- Turns air pressure in a 10 mm bore into a push on a tool plate; travels 5.2 mm at up to 1.7 m/s.
- Datum: the rod's front end, which bears on the plate. Lengths run rearward.
- An M2.5 × 12 screw enters from the plate and reaches 9.7. The rod must be held from the rear while it is tightened.
- Rod guided by a 4 mm bronze sleeve, 4.5 to 7.5 when retracted, and a lip seal.
- A magnet retainer, bore 4.2 H7, grips from 13.7 to 15.9 and needs a shoulder at 15.9.
- Behind it: a wear ring 9.9 × 7.5 × 0.8, then a piston seal 10 × 6.5 × 1.4.
- A stretchable stop pad 9 × 5.4 × 1.3 seats at 19.7; the cylinder's cap is at 21.
- Stop load 430 N; screw preload up to 1,360 N; 12 bar proof; -10 to +60 °C.
- 10,000 a year.

One piece of stainless 303 avoids a joint between rod and piston that could leak or loosen. It is turned, and the rod is ground to 3.97 mm for the sleeve and seal.

The M2.5 thread starts 5.7 mm deep, below a 2.6 mm counterbore. The screw gains length to stretch and so holds its preload. The rod's weakest ring is its front face, where the chamfers leave 3.77 over 2.7 mm, or 5.4 mm²: 250 MPa at full preload, and up to 79 more at a stop. Annealed 303 can yield at about 205 MPa and would give way there, so the part is turned from 10 mm cold-drawn bar with a yield of at least 400 MPa, 1.2 times the 329 MPa that the two loads add up to. The order asks for the yield on the mill's certificate, since "303" alone also covers annealed bar.

The retainer's seat is raised to 4.227 mm for a press fit, so the retainer slides freely over the rod until the last 2.2 mm. The lands are 9.7 mm, below the wear ring's 9.9. The front land is 0.5 mm thick and the rear one 0.7, since it backs the pad.

A hub 0.6 mm high swells to 5.8 mm and holds the stretched pad. In it, a 2.55 mm hexagon socket takes a key from behind. About 4.5 mm of solid metal separates socket and screw hole, so no air passes.

The part in CadQuery (millimetres):

```python
"""Piston and rod, of cold-drawn stainless 303 with a yield of at least 400 MPa. Turned in one, so that no joint leaks or works loose. From z = 0: rod, wear ring seat, land, seal groove, land, hub for the rear pad."""

from math import cos, radians, tan
import cadquery as cq

STROKE = 5
TRAVEL = STROKE + 0.2  # from pad to pad: the stroke is held to +0.5/0
RUNNING = 0.03
LIGHT_PRESS = 0.027  # the magnet retainer, s6 in H7
LIP_LEAD_ANGLE = 15
M2_5, M3, M4 = 2.5, 3, 4
CORE = {M2_5: 2.05, M3: 2.5, M4: 3.3}
DRILL_POINT = 140
BODY_L = 24
EDGE = 0.2
FRONT_LIP = 0.7
ROD_SEAL_ROOM = 2.1
CLIP_LIP = 1
ROD_D = 4
SLEEVE_L = 3
YOKE_GAP = 1
RECESS_DEPTH = 0.7
PAD_BORE = 5.4
PAD_T = 1.3
PAD_HUB_H, PAD_BARB_D = 0.6, 5.8  # each pad is stretched over a barbed hub
RETAINER_FLANGE = 0.8
RETAINER_HUB = 1.1
RETAINER_BORE = 4.2
RETAINER_GRIP = 2.2
PISTON_D, PISTON_LAND = 9.7, 0.5  # the front land; the rear one is thicker, since it backs a pad
WEAR_SEAT_D, WEAR_SEAT_W = 7.5, 0.9
PISTON_GROOVE_D, PISTON_GROOVE_W = 6.5, 1.7
BREAK = 0.1  # small edges
ROD_TAPPING = (M2_5, 2.6, 5.7, 10.8, 11.6)
ROD_CHAMFER, ROD_NOSE = 0.3, 0.1
PISTON_KEY = 2.55
KEY_DEPTH, KEY_PILOT, KEY_CHIP_ROOM = 2.5, 0.05, 0.8  # the pilot hole is this much over the flats, and this much deeper
CAP_T = 2.7
CLIP_T = 1
ROD_END_Y = -YOKE_GAP - RECESS_DEPTH
SLEEVE_Y = FRONT_LIP + ROD_SEAL_ROOM
FLOOR_Y = SLEEVE_Y + SLEEVE_L
FRONT_PAD_Y = FLOOR_Y + TRAVEL
RETAINER_Y = FRONT_PAD_Y + PAD_T
MAGNET_Y = RETAINER_Y + RETAINER_FLANGE
PISTON_Y = MAGNET_Y + RETAINER_HUB
PISTON_GROOVE_Y = PISTON_Y + WEAR_SEAT_W + PISTON_LAND
FLANK_Y = BODY_L - CLIP_LIP  # the groove's loaded flank: air and the rear pad keep cap and circlip against it
CLIP_Y = FLANK_Y - CLIP_T
CAP_Y = CLIP_Y - CAP_T
REAR_PAD_Y = CAP_Y - PAD_T
ROD_L = PISTON_Y - ROD_END_Y
PISTON_GROOVE_Z = PISTON_GROOVE_Y - ROD_END_Y
PISTON_FACE_Z = REAR_PAD_Y - ROD_END_Y
PISTON_L = PISTON_FACE_Z + PAD_HUB_H


def half_section(*points):
    """Half the section of a round piece or bore, from (diameter, z) corners."""
    return cq.Workplane("XZ").polyline([(d / 2, z) for d, z in points]).close()


def cone(small, large, angle):
    """The length of a cone between two diameters, at an angle from its axis."""
    return (large - small) / 2 / tan(radians(angle))


def tapped_end(thread, bore, bore_depth, tapped, drilled):
    """Corners of a counterbored, tapped hole in the end z = 0, from the drill's point out to the mouth."""
    core, point = CORE[thread], DRILL_POINT / 2
    return [(0, drilled + cone(0, core, point)), (core, drilled), (core, tapped), (thread, tapped),
            (thread, bore_depth + cone(thread, bore, point)), (bore, bore_depth), (bore, BREAK / 2), (bore + BREAK, 0)]


def pad_hub(face, way):
    """Corners of the barbed hub for an end pad, from its root on the face z to its top."""
    return [(PAD_BORE, face), (PAD_BARB_D, face + way * (PAD_HUB_H - EDGE)), (PAD_BARB_D - 2 * EDGE, face + way * PAD_HUB_H)]


def key_socket(key, pilot_depth):
    """A hexagon socket below z = 0, with its countersink and its pilot hole."""
    pilot, mouth = key + KEY_PILOT, key + 2 * ROD_CHAMFER
    hexagon = cq.Workplane("XY").polygon(6, key / cos(radians(30))).extrude(-KEY_DEPTH)
    return (
        half_section((0, 0), (mouth, 0), (pilot, (pilot - mouth) / 2), (pilot, -pilot_depth), (0, -pilot_depth - cone(0, pilot, DRILL_POINT / 2)))
        .revolve(360, (0, 0, 0), (0, 1, 0))
        .union(hexagon)
    )


def rod_outline():
    """Corners of the ground piston rod: lead-in for the rod seal, running surface, raised seat for the magnet retainer."""
    d, seat, seat_z = ROD_D - RUNNING, RETAINER_BORE + LIGHT_PRESS, ROD_L - RETAINER_GRIP
    nose = d - 2 * ROD_NOSE
    return [(nose, 0), (d, cone(nose, d, LIP_LEAD_ANGLE)), (d, seat_z - cone(d, seat, LIP_LEAD_ANGLE)), (seat, seat_z), (seat, ROD_L)]


land_z, groove_end = ROD_L + WEAR_SEAT_W, PISTON_GROOVE_Z + PISTON_GROOVE_W
socket = key_socket(PISTON_KEY, KEY_DEPTH + KEY_CHIP_ROOM)
piston = (
    half_section(
        *tapped_end(*ROD_TAPPING), *rod_outline(),
        (WEAR_SEAT_D - 2 * EDGE, ROD_L), (WEAR_SEAT_D, ROD_L + EDGE), (WEAR_SEAT_D, land_z), (PISTON_D - 2 * BREAK, land_z), (PISTON_D, land_z + BREAK),
        (PISTON_D, PISTON_GROOVE_Z), (PISTON_GROOVE_D, PISTON_GROOVE_Z), (PISTON_GROOVE_D, groove_end), (PISTON_D, groove_end),
        (PISTON_D, PISTON_FACE_Z - EDGE), (PISTON_D - 2 * EDGE, PISTON_FACE_Z), *pad_hub(PISTON_FACE_Z, 1), (0, PISTON_L))
    .revolve(360, (0, 0, 0), (0, 1, 0))
    .cut(socket.translate((0, 0, PISTON_L)))
)

result = piston
```
